This part is the output end of an inline gear reducer and carries it on the customer's machine; keep it light. Datum: the mounting face, z = 0, with z toward the motor.

- Machine plate: 64 H7 bore; four M6 screws on a 76 mm circle at 45, 135, 225 and 315°.
- Sealed bearing 25 x 52 x 15, from z = −1.5 to 13.5, put in from the front. It brings 1,525 N radially and 850 N toward the motor.
- Steel ring gear from z = 25.5, 90 mm outside: bore 68 mm, 4.5 deep; M5 threads on an 80 mm circle at 0, 90, 180 and 270°; a 6.03 mm pin hole, 7 deep, on a 79 mm circle at 67.5°.
- A 59 mm carrier turns from z = 21.4; wider gears start at z = 30.5.

Torque through the part is 94.5 N m, 189 at peak. Grease must stay in. We need 3,000 a year.

Low mass and a round shape point to 6061-T6, turned from bar. The bearing bore is 51.98 mm, 0.02 tight, because warm aluminium outgrows the steel ring. The bearing enters from the front, so a circlip groove of 55 mm behind it takes the push: 850 N on 254 mm² is 3.3 MPa.

The machine plate covers the mounting face, so the M5 heads sit in four notches, 9.6 wide and 6.5 deep. They open to the rim, which lets a cutter run in from the side. A 67.97 mm spigot, 4 long, centres the ring gear. Its groove floor of 66.4 mm leaves 0.8 mm for a 1 mm O-ring, a squeeze of 20 %.

A 6 mm dowel, pressed 10 mm deep, backs up the screws' friction at peak torque. The 62 mm room behind the bearing clears the carrier by 1.5 mm all round.

The part in build123d (millimetres):

```python
"""Front housing."""

import math
from build123d import *

EDGE = 0.3  # broken edges, seams and the mouths of holes
LEAD = 0.5  # lead-in of the spigot
ROOT = 0.4  # radius in turned corners
PITCH = {4: 0.7, 5: 0.8, 6: 1, 10: 1.5}
DRILL_POINT = 118
SLIP = 0.03  # play of the spigot in the ring gear, taken off the spigot
BODY_D = 90
FRONT_L = 25.5
SIDES = (0, 90, 180, 270)
CORNERS = (45, 135, 225, 315)
PILOT_D = 64
PILOT_L = 3
MOUNT_CIRCLE = 76
MOUNT_M = 6
MOUNT_DEEP = 12
SCREW_CLEAR = 5.5
FRONT_CIRCLE = 80
NOTCH_W = 9.6
NOTCH_DEEP = 6.5
SPIGOT_D = 68
FRONT_SPIGOT_L = 4
ORING_GROOVE_D = 66.4
ORING_GROOVE_W = 1.3
ORING_LAND = 1.4  # from the joint face to the groove
DOWEL_D = 6
DOWEL_CIRCLE = 79
FRONT_DOWEL_ANGLE = 67.5
DOWEL_IN = 10  # pressed length
DOWEL_DRILL = 5.8
DOWEL_SPARE = 1  # reamed beyond the pin, and drilled beyond that
DOWEL_TIGHT = (DOWEL_D - 0.02, DOWEL_IN + DOWEL_SPARE)  # diameter and depth
FRONT_BEARING = dict(bore=25, outer=52, width=15, corner=1, inner_land=33.6, outer_land=43.6, seal_d=45, seal_t=1.2, ball=7.9, balls=9)
FRONT_BORE = FRONT_BEARING["outer"] - 0.02  # N7, since aluminium outgrows the rings when warm
FRONT_BEARING_AT = -1.5
SHOULDER_AT = FRONT_BEARING_AT + FRONT_BEARING["width"]
BORE_CLIP = dict(t=2, groove=55, slot=2.15, lug=6.7, back=4.7, hole=2.5, gap=7.6)
FRONT_GROOVE_AT = SHOULDER_AT + BORE_CLIP["t"] - BORE_CLIP["slot"]
CARRIER_ROOM_D = 62
CARRIER_ROOM_AT = 20


def polar(radius, degrees):
    return radius * math.cos(math.radians(degrees)), radius * math.sin(math.radians(degrees))


def drill_point(d):
    return d / 2 / math.tan(math.radians(DRILL_POINT / 2))


def half_section(*corners):
    """The half section of a turned piece. A corner is (diameter, z), (diameter, z, chamfer) or (diameter, z, 0, radius)."""
    with BuildSketch(Plane.XZ) as section:
        with BuildLine():
            Polyline([(d / 2, z) for d, z, *_ in corners], close=True)
        make_face()
        for d, z, *edge in corners:
            corner = section.vertices().sort_by_distance((d / 2, z))[0]
            if len(edge) == 1:
                chamfer(corner, edge[0])
            elif edge:
                fillet(corner, edge[1])
    return section.sketch


def square_groove(land_d, floor_d, z, width):
    """The corners of a square groove, met while z rises."""
    return [(land_d, z), (floor_d, z), (floor_d, z + width), (land_d, z + width)]


def on_front(circle, angles, z=0):
    """Places for holes in a face that looks toward the output."""
    return Locations(*[Location((*polar(circle / 2, a), z), (180, 0, 0)) for a in angles])


def on_back(circle, angles, z):
    """Places for holes in a face that looks toward the motor."""
    return Locations(*[(*polar(circle / 2, a), z) for a in angles])


def tapped_hole(d, deep):
    """A blind thread, drilled three pitches deeper."""
    core, drilled = d - PITCH[d], deep + 3 * PITCH[d]
    with BuildPart() as hole:
        revolve(half_section((0, 0), (d + 2 * EDGE, 0), (d, -EDGE), (d, -deep), (core, -deep), (core, -drilled), (0, -drilled - drill_point(core))), Axis.Z)
    return hole.part


def dowel_hole(d, deep):
    """A blind reamed hole, drilled smaller and deeper."""
    core, drilled = DOWEL_DRILL, deep + DOWEL_SPARE
    with BuildPart() as hole:
        revolve(half_section((0, 0), (d + 2 * EDGE, 0), (d, -EDGE), (d, -deep), (core, -deep), (core, -drilled), (0, -drilled - drill_point(core))), Axis.Z)
    return hole.part


spigot, end = SPIGOT_D - SLIP, FRONT_L + FRONT_SPIGOT_L
with BuildPart() as housing:
    revolve(half_section(
        (FRONT_BORE, -PILOT_L, EDGE), (PILOT_D, -PILOT_L, EDGE), (PILOT_D, 0, 0, ROOT), (BODY_D, 0, EDGE), (BODY_D, FRONT_L, EDGE),
        (spigot, FRONT_L, 0, ROOT), *square_groove(spigot, ORING_GROOVE_D, FRONT_L + ORING_LAND, ORING_GROOVE_W), (spigot, end, LEAD),
        (CARRIER_ROOM_D, end, EDGE), (CARRIER_ROOM_D, CARRIER_ROOM_AT, 0, ROOT), (FRONT_BORE, CARRIER_ROOM_AT, EDGE),
        *square_groove(FRONT_BORE, BORE_CLIP["groove"], FRONT_GROOVE_AT, BORE_CLIP["slot"])[::-1]), Axis.Z)
    with BuildSketch():  # notches for the screw heads, open to the rim
        with PolarLocations(BODY_D / 2, len(SIDES)):
            SlotCenterToCenter(BODY_D - FRONT_CIRCLE, NOTCH_W)
    extrude(amount=NOTCH_DEEP, mode=Mode.SUBTRACT)
    with on_front(FRONT_CIRCLE, SIDES):
        Hole(SCREW_CLEAR / 2)
    with on_front(MOUNT_CIRCLE, CORNERS):
        add(tapped_hole(MOUNT_M, MOUNT_DEEP), mode=Mode.SUBTRACT)
    with on_back(DOWEL_CIRCLE, [FRONT_DOWEL_ANGLE], FRONT_L):
        add(dowel_hole(*DOWEL_TIGHT), mode=Mode.SUBTRACT)

result = housing.part
```
